- A robot joint is held by a fork. One arm is driven; this part carries the other, free to turn, on the back of the drive.
- Datum: joint axis, depths from the drive's middle plane.
- Pivot on the drive: plastic, 6 mm across, from the case face at depth 16.5 to its end at 19.9, which has a 0.3 mm chamfer.
- A flanged screw in the pivot's end, head 7 mm across and 1 mm high, keeps the part on.
- Fork arm: 1.5 mm sheet, inner face at depth 21, with an 8 mm central hole and four 2.2 mm holes on a 14 mm circle. It slides on sideways after this part is fitted.
- M2 x 4 screws come through the sheet.
- Load: about 50 N across the axis, at up to 461°/s.
- Dry indoor use; 32,000 a year.

Four M2 screws must hold in a disc only 2.5 mm thick. Plastic threads that short would strip in service, so the disc is die-cast aluminium, tapped afterwards and painted black.

It is 20 mm across with a fluted rim. A hub reaches inward and lengthens the 6.2 mm bore to about 2.4 mm of bearing. The pressure is then 50 / (6 x 2.4) = 3.5 MPa, low enough for a plastic pivot.

The fork decides the rest. The screw head lies in a 7.6 mm recess, 0.1 mm below the face, so the sheet slides past it. A chamfer at the rim leads the sheet on, and the hub stops 0.35 mm short of the case, so the disc can give way inward while the fork passes. Once screwed up, it sits flat against the sheet.

CAD program (FreeCAD, mm):

```python
"""Servo idler. Origin on the joint axis, in the drive's middle plane; depths run toward -z."""

import math
import FreeCAD as App
import Part
from FreeCAD import Vector

NARROW = 16.5
WIDE = 21
HORN_D = 20
HORN_T = 2.5
HORN_PCD = 14
HORN_FLUTES = 60
PIVOT_D, PIVOT_END, IDLER_FLOAT = 6, 19.9, 0.35  # the idler gives way by its float while a fork slides on
LEAD_IN = 0.3


def polar(r, degrees, z=0):
    return Vector(r * math.cos(math.radians(degrees)), r * math.sin(math.radians(degrees)), z)


def tan(degrees):
    return math.tan(math.radians(degrees))


def rounds(spots, d, z0, z1, draft=0):
    """Bosses or holes of diameter d at z0, narrowing by draft toward z1."""
    height, way = abs(z1 - z0), Vector(0, 0, math.copysign(1, z1 - z0))
    seats = [Vector(p.x, p.y, z0) for p in spots]
    if draft:
        return [Part.makeCone(d / 2, d / 2 - height * tan(draft), height, s, way) for s in seats]
    return [Part.makeCylinder(d / 2, height, s, way) for s in seats]


def mouths(spots, d, z, into, size=LEAD_IN):
    """Lead-in chamfers on holes of diameter d that start at z and run up (into 1) or down (-1)."""
    return rounds(spots, d + 2 * size, z, z + into * (size + 0.05), 45)


def serration(d, count, z=0):
    return [polar(d / 2 - 0.25 * (k % 2), 180 * k / count, z) for k in range(2 * count)]


ORIGIN = [Vector(0, 0, 0)]
HORN_HOLES = [polar(HORN_PCD / 2, 45 + 90 * k) for k in range(4)]


def horn_disc(side):
    """A fluted rim, and a chamfer that leads a fork on."""
    root = HORN_D / 2 - 0.3
    points = serration(HORN_D, HORN_FLUTES, side * (WIDE - HORN_T))
    rim = Part.Face(Part.makePolygon(points + points[:1])).extrude(Vector(0, 0, side * (HORN_T - 0.5)))
    chamfer = Part.makeCone(root, root - 0.6, 0.5, Vector(0, 0, side * (WIDE - 0.5)), Vector(0, 0, side))
    return rim.fuse(chamfer)


drilled = True

hub = -NARROW - IDLER_FLOAT
idler = horn_disc(-1).multiFuse(rounds(ORIGIN, PIVOT_D + 3.4, HORN_T - WIDE, hub, 2)).removeSplitter()

cuts = rounds(ORIGIN, PIVOT_D + 0.2, 0, -WIDE)
cuts += mouths(ORIGIN, PIVOT_D + 0.2, hub, -1)
cuts += rounds(ORIGIN, 7.6, 0.15 - PIVOT_END, -WIDE, -2)  # its screw lies sunk, and goes in before the fork
if drilled:
    cuts += rounds(HORN_HOLES, 2, 0, -WIDE)  # M2
for tool in cuts:
    idler = idler.cut(tool)

result = idler.removeSplitter()
Part.show(result)
```
